- Holds a 6001 ball bearing (12 × 28 × 8 mm) in its housing, and guides a motor plate that slides across the same face to tension a belt.
- Datum: the housing's face and the shaft's axis.
- The bearing's outer face lies 1.5 mm below the housing's face, in a 28 mm bore. Only its outer ring may be touched.
- The shaft is 11.8 mm in diameter where it passes through and turns at 1500 rpm.
- Three M3 threads on a 37 mm circle, 6 mm deep.
- The motor plate is 8 mm thick and lies on the housing. Its slot is 46.3 mm wide and slides 4 mm in all.
- A pulley turns 9 mm above the housing's face.
- A spring washer behind the shaft's other bearing pushes with 40 N.
- One per axis, 1,000 axes a year.

Everything here is round about the shaft, so the piece is turned from 6061 bar and then drilled in a jig. A 40 N push asks little of the material.

A spigot 1.5 mm long reaches down to the bearing. It is 27.92 mm in diameter, free in the 28 mm bore, which also centres the piece. Its inside is recessed to 23.5 mm, so it presses on the outer ring alone. The 13 mm bore leaves 0.6 mm around the turning shaft.

The rim is 46 mm in diameter, which gives the motor plate's slot 0.3 mm of play and holds the plate's height there while it slides. It is 3 mm thick. With 1.65 mm button heads on top, the stack stays 3.3 mm below the plate's outer face and well clear of the pulley. A 0.5 mm chamfer on the rim leads the plate on.

The part in CadQuery (millimetres):

```python
"""Bearing retainer."""

import math
import cadquery as cq

CLEAR = {3: 3.4, 4: 4.5, 5: 5.5}
LEAD_IN = 0.5
FIT_PLAY = 0.02
HOUSING_W = 53
HOUSING_SIDE = HOUSING_W / 2
BEARING_6001 = (12, 28, 8)
DRIVE_COLLAR_X = 17
RETAINER_D = 46
RETAINER_T = 3
RETAINER_BORE = 13
RETAINER_RECESS_D = 23.5
RETAINER_PCD = 37
SPIGOT_D, RETAINER_SPIGOT = BEARING_6001[1] - 4 * FIT_PLAY, HOUSING_SIDE - DRIVE_COLLAR_X - BEARING_6001[2]


def ring_of(pcd, angles, centre=(0, 0)):
    return [(centre[0] + pcd / 2 * math.cos(math.radians(a)), centre[1] + pcd / 2 * math.sin(math.radians(a))) for a in angles]


RETAINER_ANGLES = (60, 180, 300)


def turned(profile):
    """Revolves (radius, z) corners about z."""
    return cq.Workplane("XZ").polyline(profile).close().revolve(360, (0, 0, 0), (0, 1, 0))


rim, spigot, recess = RETAINER_D / 2, SPIGOT_D / 2, RETAINER_RECESS_D / 2
retainer = (
    turned([(RETAINER_BORE / 2, 0), (recess, 0), (recess, -RETAINER_SPIGOT), (spigot - LEAD_IN, -RETAINER_SPIGOT), (spigot, LEAD_IN - RETAINER_SPIGOT),
            (spigot, 0), (rim, 0), (rim, RETAINER_T - LEAD_IN), (rim - LEAD_IN, RETAINER_T), (RETAINER_BORE / 2, RETAINER_T)])
    .faces(">Z")
    .workplane(origin=(0, 0, 0))
    .pushPoints(ring_of(RETAINER_PCD, RETAINER_ANGLES))
    .hole(CLEAR[3], RETAINER_T)
)

result = retainer
```
